Operators clamp parts to a lapped granite table with M8 screws, and granite can't hold a thread. Design the threaded piece that sits in the stone.

The stone works drills flat-bottomed holes, 16 mm in diameter and 30.5 mm deep, in the top face. Nothing may stand above that face, because parts and gauges slide across it. Allow for a clamp pulling upward with 5 kN, and for a careless operator who drives in a screw that is too long. The table is wiped with solvent and handled with damp hands. There are 23 places in a table, so 4,600 a year.

A plain bonded plug does this. It is 15.8 mm in diameter, which leaves 0.1 mm all round for adhesive, and 30 mm long, so that it sits 0.5 mm below the granite. Over about 29 mm of bonded length, 5 kN makes 5,000 / (π × 15.8 × 29) = 3.5 MPa of shear in the glue.

The M8 thread is 20 mm deep, two and a half diameters. The tap drill goes further but stops about 4 mm short of the end. That closed bottom keeps glue out of the thread, and an overlong screw runs into steel and cannot jack the insert out of the stone.

Stainless 303 stays clean without a coating and cuts freely. Each piece is turned from bar, with 0.5 mm chamfers at both ends, then drilled and tapped. Nothing needs milling, which suits 4,600 a year.

The part in CadQuery (millimetres):

```python
"""Table insert."""

import math
import cadquery as cq


def slope(degrees):
    return math.tan(math.radians(degrees))


PITCH = {3: 0.5, 4: 0.7, 5: 0.8, 6: 1.0, 8: 1.25, 20: 2.5}
DRILL_POINT = slope(31)
LEAD_IN = 0.5
INSERT_D = 16
INSERT_L = 30
INSERT_M = 8
INSERT_THREAD = 20


def tap(m, depth):
    """Blind threads; the tap drill goes three pitches deeper."""
    core, end = round(m - PITCH[m], 1) / 2, depth + 3 * PITCH[m]
    return (
        cq.Workplane("XZ")
        .polyline([(0, 0), (m / 2, 0), (m / 2, -depth), (core, -depth), (core, -end), (0, -end - core * DRILL_POINT)])
        .close()
        .revolve(360, (0, 0), (0, 1))
    )


INSERT_R = INSERT_D / 2 - 0.1


def make_table_insert():
    return (
        cq.Workplane("XY")
        .circle(INSERT_R)
        .extrude(-INSERT_L)
        .faces("|Z")
        .edges()
        .chamfer(LEAD_IN)
        .cut(tap(INSERT_M, INSERT_THREAD))  # M8 x 1.25 clamping thread
    )


result = make_table_insert()
```
